Five flat conductors lie face to face in a busbar section and spread into joint blades at both ends. This one carries a phase, second or fourth in the row.

- Current: 1250 A at 50 Hz, losing at most 80 W per metre at 103 °C; 42 kA for 1 s in a fault.
- Length 1500 mm over the tips.
- From 560 mm off mid-length to each tip, it runs 12.24 mm further from the row's centre than in the stack. Moulded fillers beside the step have 25° slopes.
- The joint kit takes blades 95 mm high and 4 to 6.5 mm thick, with three lengthwise keyholes: 24 mm long, 12 mm wide, 14 mm eye toward mid-length, 27 mm apart, centred 28 mm from the tip.
- Insulating film, 0.5 mm thick, is wound tightly round it.
- One shape must serve both sides of the row: 2,400 a year.

Loss sets the section. Copper strip of 95 x 4.76 mm has 452 mm² and about 50 µΩ per metre when hot, so it loses 1250² × 50e-6 = 78 W per metre. Aluminium would need some 740 mm², or 7.8 mm of thickness, and the joint takes 6.5.

The strip is a stock size, so the bar only needs cutting, punching, bending and tinning. Tin keeps the blades' contact faces from oxidising. The strip's edges are eased to 0.5 mm, since a sharp edge would cut the film.

Both ends step 12.24 mm to the same side on 25° slopes. The inside bends are 5 mm, about one thickness, which half-hard copper takes across its rolling direction. All three keyholes lie symmetrically about mid-height, so the same bar, turned over, serves the other side of the row.

The part in CadQuery (millimetres):

```python
"""Inner bar. L1 and L3."""

from math import radians, sqrt, tan
import cadquery as cq

WIDTH = 132
LENGTH = 1270
END = LENGTH / 2
BAR_H = 95
BAR_T = 4.76  # half-hard stock strip, 3/16 inch
BAR_R = 0.5  # the strip's eased edges spare the film
BLADE_PITCH = 18
BLADE_OUT = 115
BAR_END = END + BLADE_OUT
SLOT_L = 24  # the maker's own bar end: three keyhole slots for sleeved M8 bolts
SLOT_W = 12
SLOT_EYE = 14
SLOT_BLEND = 3
SLOT_PITCH = 27
SLOT_COUNT = 3
SLOT_Y = BAR_END - 28
FAN_Y = END - 75  # where the offsets run out into the blades
FAN_ANGLE = 25
FAN_R = 5  # inside the bends
WRAP_T = 0.5  # two layers of polyester film with their adhesive
WRAP_W = BAR_T + 2 * WRAP_T
STACK_PITCH = WRAP_W


def bar_path(place, half):
    """Corners of a bar's middle line. place counts bars from the centre one; x = 0 is its plane in the stack."""
    offset = place * (BLADE_PITCH - STACK_PITCH)
    start = FAN_Y - abs(offset) / tan(radians(FAN_ANGLE))
    far = [(0, start), (offset, FAN_Y), (offset, half)] if place else [(0, half)]
    return [(x, -y) for x, y in reversed(far)] + far


def bar_body(place, half):
    """The bar's section along its middle line."""
    corners = bar_path(place, half)
    path = cq.Wire.makePolygon([cq.Vector(x, y, 0) for x, y in corners])
    if place:
        path = path.fillet(FAN_R + BAR_T / 2)
    section = cq.Sketch().rect(BAR_T, BAR_H).vertices().fillet(BAR_R).reset()
    return (
        cq.Workplane("XZ", origin=(corners[0][0], -half, 0))
        .placeSketch(section)
        .sweep(cq.Workplane(obj=path), transition="transformed")
    )


def keyhole():
    """A slot about its middle; its narrow end points along +x, to the blade's tip."""
    eye_x, end_x = (SLOT_EYE - SLOT_L) / 2, (SLOT_L - SLOT_W) / 2
    eye_r, end_r = SLOT_EYE / 2, SLOT_W / 2
    # the blends touch the slot's sides at blend_x and the eye at (touch_x, touch_y)
    reach = eye_r + SLOT_BLEND
    blend_x = eye_x + sqrt(reach**2 - (end_r + SLOT_BLEND) ** 2)
    touch_x = eye_x + (blend_x - eye_x) * eye_r / reach
    touch_y = (end_r + SLOT_BLEND) * eye_r / reach
    outline = (
        cq.Workplane("XY")
        .moveTo(blend_x, -end_r)
        .lineTo(end_x, -end_r)
        .threePointArc((end_x + end_r, 0), (end_x, end_r))
        .lineTo(blend_x, end_r)
        .tangentArcPoint((touch_x, touch_y), relative=False)
        .threePointArc((eye_x - eye_r, 0), (touch_x, -touch_y))
        .tangentArcPoint((blend_x, -end_r), relative=False)
        .close()
    )
    return cq.Sketch().face(outline.val())


place = 1

slots = (
    cq.Workplane("YZ")
    .center(SLOT_Y, 0)
    .rarray(1, SLOT_PITCH, 1, SLOT_COUNT)
    .placeSketch(keyhole())
    .extrude(WIDTH, both=True)
)

result = bar_body(place, BAR_END).cut(slots).cut(slots.mirror("XZ"))
```
